- Carries one arm drive of a hanging robot: gearbox outside, motor inside.
- Datum: on the drive axis in the gearbox's mounting face; y toward the gearbox, z up.
- Head plate at z = 92: M6 screws from above at x, y = (52, -11), (7, -11), (-59, -11), (-62, -62), (-62, -116); 6 mm dowels at (40, -11), (-62, -89).
- Gearbox: 64 g6 pilot, 6 long; eight M6 threads on an 80 circle, first on x; 6 mm dowel at x 15.3, z -37.
- Motor adapter: 100 mm square, corners cut by 14; 64 g6 pilot, 4 long; four M5 on a 96 circle, first 63° above x seen from the motor. It must run true with the gearbox.
- 8 mm gauge pin at x -38, z 78; M6 earth screw at x 30, z 78; M6 thread for a stop at x -16, z 78.
- Transport lock: M5 thread at y -43, z -36, in the face at x = -70.
- Load: 450 N in any direction, 640 mm from the datum.
- 120 a year.

Gearbox and motor must share one axis, so a single 64 H7 bore runs through the wall and takes both pilots. The gearbox's screw heads sink 7 mm into the inner face, so the adapter lies flat over them.

The load bends the wall by 450 N · 0.64 m = 290 Nm at most. At 22 mm thick, the weakest section keeps 48 mm of width beside bore and counterbores: 48 · 22²/6 = 3870 mm³, or 75 MPa. 6061-T6 carries that easily.

A gusset 15 mm thick and 128 mm long stands square to the wall and takes the two rear screws. A 30 mm radius blends the two. The adapter would foul that blend, so its seat is sunk into it with 1.5 mm of room along the sides and 0.76 mm at the corners.

It is milled from a block. The bore and the gearbox's face are cut in the same set-up, which keeps them square to each other.

The part in FreeCAD (millimetres):

```python
"""Bracket."""

import FreeCAD as App
import Part
from FreeCAD import Vector
from math import cos, radians, sin, sqrt, tan

LEAD = 0.5  # lead-in of bores and spigots
DOWEL_PRESS = 0.02  # undersize of the reamer for a pressed pin
PITCH = {4: 0.7, 5: 0.8, 6: 1.0, 12: 1.75}
CLEARANCE = {4: 4.5, 5: 5.5, 6: 6.6}
COUNTERBORE = {4: (7.5, 4.5), 5: (10, 5.5), 6: (11, 7)}
WALL_T = 22
WALL_BACK, WALL_FRONT = -70, 65
WALL_TOP, WALL_BOTTOM = 92, -62
WALL_CORNER_R = 61
GUSSET_T, GUSSET_L = 15, 128
GUSSET_FOOT, GUSSET_ANGLE, GUSSET_R = 56, 50, 22
GUSSET_FILLET = 30
ADAPTER_ROOM, ADAPTER_ROOM_R = 1.5, 10.5  # the adapter's seat is sunk into that blend
GUSSET_HOLE = (-43, -36)  # y, z of the M5 for the transport lock
SERVICE_Z = 78
EARTH_X, STOP_X, GAUGE_X = 30, -16, -38
GAUGE_PIN, GAUGE_PIN_L, GAUGE_PIN_OUT = 8, 24, 10
BRACKET_SCREWS = [(52, -11), (7, -11), (-59, -11), (-62, -62), (-62, -116)]  # set once, before the head is hung; motor and gearbox come off from below
BRACKET_DOWELS = [(40, -11), (-62, -89)]
BRACKET_THREAD = 16
DOWEL = 6
DOWEL_IN = 10
ADAPTER = 100
ADAPTER_CORNER = 14
ADAPTER_PCD, ADAPTER_ANGLE = 96, -63
GEAR_PILOT = 64
GEAR_PCD = 80
GEAR_SCREWS = 8
GEAR_DOWEL_ANGLE = 67.5  # on the screws' circle
FAR = 400


def polar(r, angle):
    return (r * cos(radians(angle)), r * sin(radians(angle)))


def circle_of(pcd, count, first=0):
    return [polar(pcd / 2, first + 360 * i / count) for i in range(count)]


def rounded_face(corners):
    """A polygon in XY, each corner given as x, y, radius."""
    points = [Vector(x, y, 0) for x, y, r in corners]
    edges, ends = [], []
    for i, (x, y, r) in enumerate(corners):
        p = points[i]
        if r == 0:
            ends.append((p, p))
            continue
        u = (points[i - 1] - p).normalize()
        v = (points[(i + 1) % len(points)] - p).normalize()
        half = u.getAngle(v) / 2
        start = p + u * (r / tan(half))
        end = p + v * (r / tan(half))
        middle = p + (u + v).normalize() * (r / sin(half) - r)
        edges.append(Part.Arc(start, middle, end).toShape())
        ends.append((start, end))
    for i in range(len(ends)):
        edges.append(Part.LineSegment(ends[i - 1][1], ends[i][0]).toShape())
    return Part.Face(Part.Wire(Part.sortEdges(edges)[0]))


def place(shape, plane, at=(0, 0)):
    spot = App.Placement(Vector(at[0], at[1], 0), App.Rotation())
    return shape.transformed((plane * spot).toMatrix())


def hole(d, depth):
    return Part.makeCylinder(d / 2, depth, Vector(0, 0, -depth))


def lead_in(d, lead=LEAD):
    return Part.makeCone(d / 2, d / 2 + lead, lead, Vector(0, 0, -lead))


def seat(d, depth):
    """A bore with its lead-in."""
    return hole(d, depth).fuse(lead_in(d))


def tapped(d, depth):
    """A blind thread, drilled three pitches deeper."""
    return hole(d, depth).fuse(hole(d - PITCH[d], depth + 3 * PITCH[d]))


def counterbored(d, depth):
    return hole(CLEARANCE[d], depth).fuse(hole(*COUNTERBORE[d]))


X, Z = Vector(1, 0, 0), Vector(0, 0, 1)
WALL_OUTSIDE = App.Placement(Vector(0, 0, 0), App.Rotation(X, -90))
WALL_INSIDE = App.Placement(Vector(0, -WALL_T, 0), App.Rotation(X, 90))
GUSSET_OUTSIDE = App.Placement(Vector(WALL_BACK, 0, 0), App.Rotation(Z, -90) * App.Rotation(X, 90))
TOP = App.Placement(Vector(0, 0, WALL_TOP), App.Rotation())
GEAR_DOWEL_AT = polar(GEAR_PCD / 2, GEAR_DOWEL_ANGLE)


def wall_outline():
    """Seen from inside the head."""
    return rounded_face([
        (WALL_BACK, WALL_BOTTOM, 0),
        (WALL_FRONT, WALL_BOTTOM, WALL_CORNER_R),
        (WALL_FRONT, WALL_TOP, 0),
        (WALL_BACK, WALL_TOP, 0),
    ])


def gusset_outline():
    """Seen from outside the head."""
    knee = (GUSSET_L, WALL_BOTTOM + (GUSSET_L - GUSSET_FOOT) * tan(radians(GUSSET_ANGLE)))
    return rounded_face([
        (0, WALL_BOTTOM, 0),
        (GUSSET_FOOT, WALL_BOTTOM, GUSSET_R),
        (knee[0], knee[1], GUSSET_R),
        (GUSSET_L, WALL_TOP, 0),
        (0, WALL_TOP, 0),
    ])


def adapter_outline(room):
    a = ADAPTER / 2 + room
    b = a - (ADAPTER_CORNER + 2 * room * (1 - sqrt(0.5)))
    corners = [(b, -a), (a, -b), (a, b), (b, a), (-b, a), (-a, b), (-a, -b), (-b, -a)]
    return rounded_face([(x, y, ADAPTER_ROOM_R) for x, y in corners])


wall = place(wall_outline().extrude(Vector(0, 0, -WALL_T)), WALL_INSIDE)
gusset = place(gusset_outline().extrude(Vector(0, 0, -GUSSET_T - GUSSET_FILLET)), GUSSET_OUTSIDE)
bracket = wall.fuse(gusset).removeSplitter()

x, y = WALL_BACK + GUSSET_T, -WALL_T
inside = rounded_face([(x, y - FAR, 0), (x + FAR, y - FAR, 0), (x + FAR, y, 0), (x, y, GUSSET_FILLET)])
inside.translate(Vector(0, 0, -FAR))
bracket = bracket.cut(inside.extrude(Vector(0, 0, 2 * FAR)))
bracket = bracket.cut(place(adapter_outline(ADAPTER_ROOM).extrude(Vector(0, 0, GUSSET_FILLET)), WALL_INSIDE))

cuts = [place(seat(GEAR_PILOT, WALL_T), WALL_INSIDE)]
for at in circle_of(GEAR_PCD, GEAR_SCREWS):
    cuts.append(place(counterbored(6, WALL_T), WALL_INSIDE, at))
for at in circle_of(ADAPTER_PCD, 4, -ADAPTER_ANGLE):
    cuts.append(place(hole(5, WALL_T), WALL_INSIDE, at))

cuts.append(place(lead_in(GEAR_PILOT), WALL_OUTSIDE))
for at in [(EARTH_X, -SERVICE_Z), (STOP_X, -SERVICE_Z)]:
    cuts.append(place(hole(6, WALL_T), WALL_OUTSIDE, at))
cuts.append(place(seat(GAUGE_PIN - DOWEL_PRESS, GAUGE_PIN_L - GAUGE_PIN_OUT + 2), WALL_OUTSIDE, (GAUGE_X, -SERVICE_Z)))
cuts.append(place(seat(DOWEL - DOWEL_PRESS, DOWEL_IN + 2), WALL_OUTSIDE, GEAR_DOWEL_AT))

cuts.append(place(hole(5, GUSSET_T + 3), GUSSET_OUTSIDE, (-GUSSET_HOLE[0], GUSSET_HOLE[1])))

for at in BRACKET_SCREWS:
    cuts.append(place(tapped(6, BRACKET_THREAD), TOP, at))
for at in BRACKET_DOWELS:
    cuts.append(place(seat(DOWEL - DOWEL_PRESS, DOWEL_IN + 2), TOP, at))

for tool in cuts:
    bracket = bracket.cut(tool)

result = bracket.removeSplitter()
Part.show(result)
```
